At the back of an indoor robot, staff reach the fuses, main switch and charge socket through a window in the body, but these must stay on the chassis when the body comes off. The part needed carries all three. The window is 156 x 25 mm, centred 50 mm above the chassis plate, and the carrier's outer face lies 3 mm inside it. From the centreline, plus to the left as seen from behind, on the window's mid-height, are: at -38 mm a fuse block with a 52 x 20 mm body and two M4 screws 62 mm apart; at +22 mm a 22 mm switch; at +58 mm a 16 mm socket. The chassis has M4 threads at ±80 mm, 14 mm inward of the carrier's outer face. Hands push and pull with 50 N. 150 a year.

An angle of 2 mm sheet steel does this with one bend: a 20 mm foot on the chassis plate and an upright 65.5 mm tall. It is 170 mm wide, so it backs the 156 mm window with 7 mm to spare at each end, and its top edge stands 3 mm above the window. Only the 3 mm slit between the two stays open.

A 50 N push at the socket, 50 mm up, bends the foot with 2.5 N m. Only the two chassis screws hold the foot down, and the one nearer to the socket takes 138/160 of that, 2.16 N m. That screw stands only 5 mm from the foot's end. With some 15 mm on its other side, and less its 4.5 mm hole, 15.5 mm of the 2 mm sheet carry this, at 209 MPa. Mild steel sheet may yield at 140 MPa, so in mild steel the foot can stay bent. The sheet must be S355MC, which yields at 355 MPa or more and takes the same bend.

The openings are a 52.6 x 20.6 mm window for the fuse block and round holes of 22.3 and 16.3 mm. The fuse block's M4 x 10 screws go through two 4.5 mm holes into locknuts behind the sheet, since 2 mm of sheet holds too little M4 thread. Two 4.5 mm holes in the foot take the chassis screws from above. The blank is laser-cut with all its holes, and the part is zinc-plated.

Clinch nuts would sit too near the fuse block's window: their centres would be 4.7 mm from its edge, and an M4 clinch nut needs about 7 mm, or the edge bulges and the nut can spin. The plain holes leave 2.45 mm of steel beside the window, which is enough for a laser in 2 mm sheet. The locknuts clear the fuse block's body by only 1 mm, so an open spanner holds them, not a socket.

The model, in CadQuery:

```python
"""Switch panel. Stands on the chassis plate behind the body's window, so that the body comes off without a lead.

x runs from the centreline, y to the rear and z up from the floor: the plate's top is at z = 114, the panel's outer face at y = 226.
"""

import cadquery as cq

PLATE_Z, PLATE_T = 110, 4
SWITCH_Y, SWITCH_Z, SWITCH_PANEL, FUSES_X, SWITCH_X, CHARGE_X = 226, 164, (170, 20), -38, 22, 58
SHEET_T = 2
FUSE_BLOCK = (52, 20, 24)
SIDES = (-1, 1)

PLATE_TOP = PLATE_Z + PLATE_T

# x and z on the panel's outer face
main_switch, charge_socket = (SWITCH_X, SWITCH_Z), (CHARGE_X, SWITCH_Z)
fuse_screws = [(FUSES_X + s * (FUSE_BLOCK[0] / 2 + 5), SWITCH_Z) for s in SIDES]
# x and y on the foot
switch_panel_screws = [(s * (SWITCH_PANEL[0] / 2 - 5), SWITCH_Y - SWITCH_PANEL[1] + 6) for s in SIDES]

width, foot = SWITCH_PANEL
top = SWITCH_Z + 15.5
bend = 2 * SHEET_T  # outer radius; the inner one is SHEET_T

outer_face = cq.Workplane("XZ", origin=(0, SWITCH_Y, 0))
foot_top = cq.Workplane("XY", origin=(0, 0, PLATE_TOP + SHEET_T))

window = (
    cq.Workplane("XY", origin=(FUSES_X, SWITCH_Y - SHEET_T / 2, SWITCH_Z))
    .box(FUSE_BLOCK[0] + 0.6, SHEET_T, FUSE_BLOCK[1] + 0.6)
    .edges("|Y")
    .fillet(1)
)

panel = (
    cq.Workplane("YZ")
    .moveTo(SWITCH_Y - foot, PLATE_TOP)
    .lineTo(SWITCH_Y - bend, PLATE_TOP)
    .tangentArcPoint((SWITCH_Y, PLATE_TOP + bend), relative=False)
    .lineTo(SWITCH_Y, top)
    .lineTo(SWITCH_Y - SHEET_T, top)
    .lineTo(SWITCH_Y - SHEET_T, PLATE_TOP + bend)
    .tangentArcPoint((SWITCH_Y - bend, PLATE_TOP + SHEET_T), relative=False)
    .lineTo(SWITCH_Y - foot, PLATE_TOP + SHEET_T)
    .close()
    .extrude(width / 2, both=True)
    .cut(window)
    .copyWorkplane(outer_face)
    .pushPoints([main_switch])
    .circle(22.3 / 2)
    .cutBlind(SHEET_T)
    .copyWorkplane(outer_face)
    .pushPoints([charge_socket])
    .circle(16.3 / 2)
    .cutBlind(SHEET_T)
    .copyWorkplane(outer_face)
    .pushPoints(fuse_screws)  # for locknuts: the window is too near for clinch nuts
    .circle(4.5 / 2)
    .cutBlind(SHEET_T)
    .copyWorkplane(foot_top)
    .pushPoints(switch_panel_screws)
    .circle(4.5 / 2)
    .cutBlind(-SHEET_T)
)

result = panel
```
